The last casting of a welding robot swings between two fork tips, 124 mm apart, and carries the turning tool flange. Origin: where bend axis y and tool axis x cross.
- y −47: bend drive with 64 mm pilot and six M4 threads on a 55 mm circle, 44° apart with the gap toward the front, facing the housing; peak 73 N·m. The fork's boss round it, 94 mm wide, reaches y −51.
- y 59.5: trunnion with 29 mm pilot, four M3 on a 36 mm circle, 30° to each side of z. The fork's bearing ring round it, 65 mm wide, reaches y 61.5.
- Mitre gears meet at x 0, y 43.5, in 28 mm of room, greased.
- From there a pinion shaft runs forward in two bearings, 19 × 5, starting at x 22 and 63.
- Round x: cable guard, 54 mm wide up to x 55 and 60 mm from there to x 57; lip seal 63 mm wide from x 57; gear needing 80 mm from x 68 to 84; then a bearing 86 mm wide, half of it in a front cap held by twelve M4 on a 100 mm circle, in threes 12° apart at the four corners.
- A 30 mm torch cable enters from behind.
- At y −42.5, z 52: zero mark of the bend axis, a glued plate 18 × 12 mm.
- Light; 400 a year.

The cable has to reach the tool axis from behind, through the bend axis, so the housing can't be a closed box there. It becomes a ring-shaped body, 114 × 108 mm, with two arms reaching back. Between the arms 60 mm stays open for the cable.

The arms differ because their jobs do. On the drive side a plate 13 mm thick is enough to take the six screws, through 11 mm of metal. The other arm is a column 35.5 mm thick, since it holds the mitre gears and the pinion shaft. The shaft's two bearings sit ahead of the mitre gears, 41 mm apart.

Such a shape, at 400 a year, is sand-cast in A356 round one core. Draft and corners stay as cast, and only seats are machined. The gear, seal and bearing seats round x are bored from the front, so they share one axis. The pinion shaft's rear seat can only be bored from behind, and has to be held in line with its front one.

The body leaves 5 mm to each fork tip. The arms run closer: the plate leaves 2 mm to the drive's boss, and the column 2 mm to the bearing ring. Six M4 at 3.9 kN hold about 77 N·m by friction against 73, so they need full tightening torque.

CAD program (build123d, mm):

```python
"""Wrist housing."""

import math
from functools import cache
from typing import NamedTuple
from build123d import *

O, X, Y, Z = Vector(0, 0, 0), Vector(1, 0, 0), Vector(0, 1, 0), Vector(0, 0, 1)
CUT = Mode.SUBTRACT
METRIC = {3: (0.5, 3.4, 5.5, 6, 2.5), 4: (0.7, 4.5, 7, 8, 3), 5: (0.8, 5.5, 8.5, 10, 4), 6: (1, 6.6, 10, 11, 5), 8: (1.25, 9, 13, 15, 6),
          10: (1.5, 11, 16, 18, 8), 12: (1.75, 13.5, 18, 20, 10), 16: (2, 18, 24, 32, 14)}
WASHERS = {10: (10.5, 20, 2), 12: (13, 24, 2.5), 16: (17, 30, 3)}  # ISO 7089
DRILL_POINT = 0.3  # height of a 118 degree point, in diameters
NIP = 0.016  # N7 seat of a bearing's outer ring
LEAD = 0.5  # lead-in chamfer
STOCK = 3  # machining stock on castings
CLAMP_GAP = 0.2  # left open, so that the screws clamp a bearing's ring


def level(z):
    """Sketch plane with x and y."""
    return Plane.XY.offset(z)


def side(y):
    """Sketch plane with x and z."""
    return Plane((0, y, 0), x_dir=X, z_dir=-Y)


def station(x):
    """Sketch plane with y and z."""
    return Plane((x, 0, 0), x_dir=Y, z_dir=X)


def facing(at, way, x=None):
    """Plane through a point, square to a direction."""
    return Plane(at, x_dir=x or (Y if abs(Vector(way).X) > 0.7 else X), z_dir=way)


def seated(at, way, x=None):
    """Place of a piece whose own z axis points that way."""
    return facing(at, way, x).location


def polar(r, angle, centre=(0, 0)):
    return centre[0] + r * math.cos(math.radians(angle)), centre[1] + r * math.sin(math.radians(angle))


def ring(count, d, first=0, centre=(0, 0)):
    return [polar(d / 2, first + 360 * k / count, centre) for k in range(count)]


def on(plane, points):
    return tuple(plane.from_local_coords(p[:2]) for p in points)


def rect(u0, u1, v0, v1, r=0):
    return [(u0, v0, r), (u1, v0, r), (u1, v1, r), (u0, v1, r)]


def octagon(u, v, corner, r=0, centre=(0, 0)):
    """Half sizes u and v, with the corners cut off."""
    half = [(u, corner - v), (u, v - corner), (u - corner, v), (corner - u, v)]
    return [(centre[0] + s * a, centre[1] + s * b, r) for s in (1, -1) for a, b in half]


def both_sides(half):
    """An outline that is symmetric about its u axis."""
    return half + [(c[0], -c[1], *c[2:]) for c in reversed(half)]


def turns(corners):
    """Each corner (u, v, radius) with the directions in and out, and the angle that it turns through."""
    points = [Vector(*c[:2]) for c in corners]
    for k, c in enumerate(corners):
        a, b = (points[k] - points[k - 1]).normalized(), (points[(k + 1) % len(points)] - points[k]).normalized()
        yield points[k], (c[2] if len(c) > 2 else 0), a, b, math.atan2(a.cross(b).Z, a.dot(b))


def inset(corners, d):
    """The same outline, d further in."""
    hand = math.copysign(1, sum(t[4] for t in turns(corners)))
    moved = [(p + Z.cross(a + b) * (hand * d / (1 + a.dot(b))), r and max(r - d * hand * math.copysign(1, turn), 0.5)) for p, r, a, b, turn in turns(corners)]
    return [(p.X, p.Y, r) for p, r in moved]


def outline(corners, plane=Plane.XY):
    """Sketch through corners (u, v) or (u, v, radius)."""
    ends, edges = [], []
    for p, r, a, b, turn in turns(corners):
        reach = r * math.tan(abs(turn) / 2)
        ends.append((p - a * reach, a, p + b * reach))
    for k, (start, way, end) in enumerate(ends):
        if (start - ends[k - 1][2]).length > 1e-5:
            edges.append(Edge.make_line(ends[k - 1][2], start))
        if (end - start).length > 1e-5:
            edges.append(Edge.make_tangent_arc(start, way, end))
    return Face(Wire(edges)).moved(plane.location)


def prism(plane, corners, start, end, mode=Mode.ADD):
    """Extrudes an outline from plane(start) to plane(end)."""
    way = plane(end).origin - plane(start).origin
    extrude(outline(corners, plane(start)), amount=way.length, dir=way.normalized(), mode=mode)


def tiers(plane, corners, *steps, mode=Mode.ADD):
    """Lofts an outline through steps (place, inset): draft and bevels."""
    loft([outline(inset(corners, d), plane(at)) for at, d in steps], ruled=True, mode=mode)


def spin(corners, at=O, way=Z, mode=Mode.ADD):
    """Revolves a profile of (radius, height) about an axis."""
    frame = facing(at, way)
    revolve(outline(corners, Plane(at, x_dir=frame.x_dir, z_dir=-frame.y_dir)), Axis(at, way), mode=mode)


class Holes(NamedTuple):
    """Holes that start at the spots and run against the way; kind: drill, tap, ream or flat (a counterbore)."""
    spots: tuple
    way: Vector
    d: float
    depth: float
    kind: str = "drill"
    beyond: float = 1  # how much deeper than the reamer its drill goes
    sink: float = 0  # depth of a 90 degree countersink below the spots

    @property
    def pilot(self):
        """Diameter and full depth of the drill."""
        if self.kind == "tap":
            pitch = METRIC[self.d][0]
            return round(self.d - pitch + 0.01, 1), self.depth + 2 * pitch
        return (self.d - (0.2 if self.d <= 13 else 0.5), self.depth + self.beyond) if self.kind == "ream" else (self.d, self.depth)

    def tools(self):
        d, depth = self.pilot
        step = [(self.d / 2, -self.depth)] + [(d / 2, -self.depth)] * (d < self.d) + [(d / 2, -depth)] * (depth > self.depth)
        mouth = [(self.d / 2 + self.sink, 0)] + [(self.d / 2, -self.sink)] * (self.sink > 0)
        profile = [(0, 0), *mouth, *step, (0, -depth - DRILL_POINT * d * (self.kind != "flat"))]
        tool = Solid.revolve(outline(profile, Plane.XZ), 360, Axis.Z)
        return [tool.moved(seated(p, self.way)) for p in self.spots]


class Seat(NamedTuple):
    """Milled round face or bore, from the middle of its floor; cored: the hole that is there before; fit: it takes a pilot or bearing."""
    at: Vector
    way: Vector
    d: float
    height: float
    cored: float = 0
    fit: bool = False

    def tools(self):
        r, h = self.d / 2, self.height
        mouth = [(r, h - LEAD), (r + LEAD, h)] if self.fit else [(r, h)]
        return [Solid.revolve(outline([(0, 0), (r, 0), *mouth, (0, h)], Plane.XZ), 360, Axis.Z).moved(seated(self.at, self.way))]


class Pad(NamedTuple):
    """Milled flat: all that stands within the outline, up to a height above the plane, is cut away."""
    plane: Plane
    way: Vector
    corners: list
    height: float

    def tools(self):
        return [Solid.extrude(outline(self.corners, self.plane), self.way * self.height)]


class Port(NamedTuple):
    """Grease port: M8 for a plug or a nipple, then 5 mm through a wall of that depth."""
    at: Vector
    way: Vector
    depth: float
    sink: float = LEAD

    def holes(self):
        return [Holes((self.at,), self.way, 8, 11, "tap", sink=self.sink), Holes((self.at,), self.way, 5, self.depth + 1)]


def machine(features):
    for feature in features:
        add(feature.tools(), mode=CUT)


class Screws(NamedTuple):
    """ISO 4762 cap screws: the spots under their heads, the way that the heads point, and the thickness that they clamp."""
    spots: tuple
    way: Vector
    size: int
    length: int
    grip: float

    def clear(self, above=0):
        return Holes(tuple(p + self.way * above for p in self.spots), self.way, METRIC[self.size][1], self.grip + above + 0.5)

    def sunk(self, depth):
        return Holes(tuple(p + self.way * depth for p in self.spots), self.way, METRIC[self.size][3], depth, "flat")

    def tapped(self, depth=0):
        depth = depth or math.ceil(self.length - self.grip + 1.5 * METRIC[self.size][0])
        return Holes(tuple(p - self.way * self.grip for p in self.spots), self.way, self.size, depth, "tap")

    def within(self, place):
        """The same screws in the coordinates of the piece that stands at that place."""
        frame = Plane(place)
        return self._replace(spots=tuple(frame.to_local_coords(p) for p in self.spots), way=frame.to_local_coords(frame.origin + self.way))

    @property
    def name(self):
        return f"ISO4762 M{self.size}x{self.length}"

    def copies(self, link):
        return [link * seated(p, self.way) * make_cap_screw(self.size, self.length) for p in self.spots]

    def washers(self, link):
        return [link * seated(p, -self.way) * make_ring(*WASHERS[self.size]) for p in self.spots]


class Reducer(NamedTuple):
    """Catalogue sizes of a reducer, as (diameter, length); z = 0 is the seat of its flange, and the output points up."""
    flange: tuple
    spigot: tuple
    barrel: tuple
    output: tuple
    stack: tuple = ()  # cycloidal units: underside of the hold flange, underside and top of the discs
    bore: float = 0
    cranks: float = 0


class Gear(NamedTuple):
    module: float
    teeth: int
    shift: float = 0
    backlash: float = 0.08

    @property
    def tip(self):
        return self.module * (self.teeth + 2 + 2 * self.shift)


J5_REDUCER = Reducer((88, 6), (72, 15), (56, 2), (64, 19))  # its spigot is on the output side
J6_GEAR, J6_PINION = Gear(1, 73, -0.3, 0.05), Gear(1, 14, 0.3, 0.05)
MITRE_SEAT = (9, 22)
SMALL_BEARING = (10, 19, 5)
J6_BEARING = (70, 86, 8)
SMALL_SEAT = SMALL_BEARING[1] - NIP
SEAL = (55, 63, 5)
SHEET_T = 2
J5_SEAT_Y = -66
WRIST_HALF, WRIST_HEIGHT, WRIST_CORNER, WRIST_REAR, WRIST_FRONT, CAP_T = 57, 53, 31, 53, 88, 10
J6_CAP = octagon(WRIST_HALF, WRIST_HEIGHT, WRIST_CORNER, 5)
J5_OUTPUT_Y = J5_SEAT_Y + J5_REDUCER.output[1]
UPRIGHT_Y, COLUMN_Y = (-49, -36), (24, 59.5)
UPRIGHT = both_sides([(62, 38), (40, 41, 40), (-41, 41, 40)])
UPRIGHT_ROOT = [(WRIST_REAR + 1, UPRIGHT_Y[1] + 9), (WRIST_REAR + 1, UPRIGHT_Y[1] - 1), (22, UPRIGHT_Y[1] - 1)]
INDEX_LUG = [(-18, 34), (18, 34), (11, 52, 1.5), (-11, 52, 1.5)]
COLUMN = both_sides([(62, 26), (34, 18, 20), (14, 24, 20), (-24, 24, 23.5)])
J6_CENTRES = J6_GEAR.module * (J6_GEAR.teeth + J6_PINION.teeth) / 2
GEAR_X, GEAR_WIDTH, GEAR_FLOOR, SEAL_X, MITRE_ROOM = 70, 6, 68, 57, 28  # the width is that of each half
GEAR_SPLIT, GEAR_FRONT = GEAR_X + GEAR_WIDTH, GEAR_X + 2 * GEAR_WIDTH
BEARING_X = GEAR_FRONT + SHEET_T
PINION_BEARINGS = (MITRE_SEAT[1], GEAR_FLOOR - SMALL_BEARING[2])
WRIST_PORTS = [Port(Vector(GEAR_SPLIT, 0, -WRIST_HEIGHT - 0.8), -Z, 14), Port(Vector(0, 42, -24), -Z, 10)]  # to the spur and the mitre gears
GUARD = (54, 60, 2)  # body, flange and its thickness
WRIST_SCREWS = Screws(on(side(UPRIGHT_Y[1]), [polar(27.5, a) for a in (70, 114, 158, 202, 246, 290)]), Y, 4, 18, UPRIGHT_Y[1] - J5_OUTPUT_Y)
TRUNNION_SCREWS = Screws(on(side(COLUMN_Y[1] + 11), [polar(18, a) for a in (60, 120, 240, 300)]), Y, 3, 16, 11)
CAP_X = WRIST_FRONT + CLAMP_GAP
CAP_SCREWS = Screws(on(station(CAP_X + CAP_T), [polar(50, a + b) for a in (45, 135, 225, 315) for b in (-12, 0, 12)]), X, 4, 18, CAP_T + CLAMP_GAP)


@cache
def wrist_form():
    with BuildPart() as part:
        section = [(0, -WRIST_HEIGHT - 0.8), (WRIST_HALF - WRIST_CORNER, -WRIST_HEIGHT, 5), *J6_CAP[:3]]
        tiers(station, section + [(-c[0], -c[1], *c[2:]) for c in section], (WRIST_REAR, 4), (WRIST_REAR + 6, 0), (WRIST_FRONT + 2, 0))
        tiers(side, UPRIGHT, (UPRIGHT_Y[0] - 1.5, 0.4), (UPRIGHT_Y[1], 0))
        prism(level, UPRIGHT_ROOT, -36, 36)
        prism(side, INDEX_LUG, UPRIGHT_Y[0] + 0.5, UPRIGHT_Y[1])
        tiers(side, COLUMN, (COLUMN_Y[0], 0), (COLUMN_Y[1] + 2, 0.8))
    return part.part


@cache
def wrist_room():
    with BuildPart() as part:
        spin([(0, 48), (23, 48), (23, 59), (28, 59), (28, GEAR_FLOOR + STOCK), (34, GEAR_FLOOR + STOCK), (34, 94), (0, 94)], O, X)
    return part.part


PINION_AXIS = Y * J6_CENTRES
WRIST_FRONT_END = [Seat(X * WRIST_FRONT, X, 142, 3, 64), Seat(X * BEARING_X, X, J6_BEARING[1], WRIST_FRONT - BEARING_X, 64, True), Seat(X * GEAR_FLOOR, X, 80, BEARING_X - GEAR_FLOOR, 52),
                   Seat(X * SEAL_X, X, SEAL[1], GEAR_FLOOR - SEAL_X, 42, True), Seat(X * (SEAL_X - GUARD[2]), X, GUARD[1] + 0.4, GUARD[2], 42),
                   Seat(X * (WRIST_REAR - 1), X, GUARD[0], SEAL_X - GUARD[2] - WRIST_REAR + 1, 42),
                   Seat(PINION_AXIS + X * GEAR_FLOOR, X, 21, WRIST_FRONT - GEAR_FLOOR), Holes((PINION_AXIS + X * GEAR_FLOOR,), X, 14.5, GEAR_FLOOR - MITRE_SEAT[1]),
                   Seat(PINION_AXIS + X * PINION_BEARINGS[1], X, SMALL_SEAT, GEAR_FLOOR - PINION_BEARINGS[1], 14, True), CAP_SCREWS.tapped()]
WRIST_REAR_END = [Seat(PINION_AXIS + X * (MITRE_SEAT[1] - 1), -X, MITRE_ROOM, MITRE_SEAT[1] + 25), Seat(PINION_AXIS + X * (PINION_BEARINGS[0] + SMALL_BEARING[2]), -X, SMALL_SEAT, 6, 0, True)]
WRIST_NEAR_SIDE = [Seat(Y * UPRIGHT_Y[0], -Y, 96, 2), Seat(Y * J5_OUTPUT_Y, -Y, J5_REDUCER.output[0], J5_OUTPUT_Y - UPRIGHT_Y[0], 0, True),
                   Holes(WRIST_SCREWS.tapped().spots, -Y, METRIC[4][1], WRIST_SCREWS.grip + 0.5)]
WRIST_FAR_SIDE = [Pad(side(COLUMN_Y[1]), Y, rect(-32, 70, -34, 34, 8), 3), Seat(Y * J6_CENTRES, Y, MITRE_ROOM + 1, COLUMN_Y[1] - J6_CENTRES, 0, True), TRUNNION_SCREWS.tapped(6)]
WRIST_HOLES = [Holes((port.at,), port.way, 8, port.depth + 3, "tap") for port in WRIST_PORTS]


def turned(profile, features=()):
    with BuildPart() as part:
        spin(profile)
        machine(features)
    return part.part


def hex_socket(key, z, depth):
    extrude(outline(ring(6, key / math.cos(math.pi / 6)), level(z)), amount=-depth, mode=CUT)


@cache
def make_cap_screw(size, length):
    pitch, _, head, _, key = METRIC[size]
    with BuildPart() as part:
        spin([(0, -length), (size / 2 - pitch / 2, -length), (size / 2, pitch / 2 - length), (size / 2, 0), (head / 2, 0), (head / 2, 0.9 * size), (head / 2 - 0.1 * size, size), (0, size)])
        hex_socket(key, size, 0.55 * size)
    return part.part


def make_ring(bore, d, height):
    """Washers and standoffs."""
    return turned(rect(bore / 2, d / 2, 0, height))


with BuildPart() as part:
    add(wrist_form())
    add(wrist_room(), mode=CUT)
    machine(WRIST_FRONT_END + WRIST_REAR_END + WRIST_NEAR_SIDE + WRIST_FAR_SIDE + WRIST_HOLES)

result = part.part
```
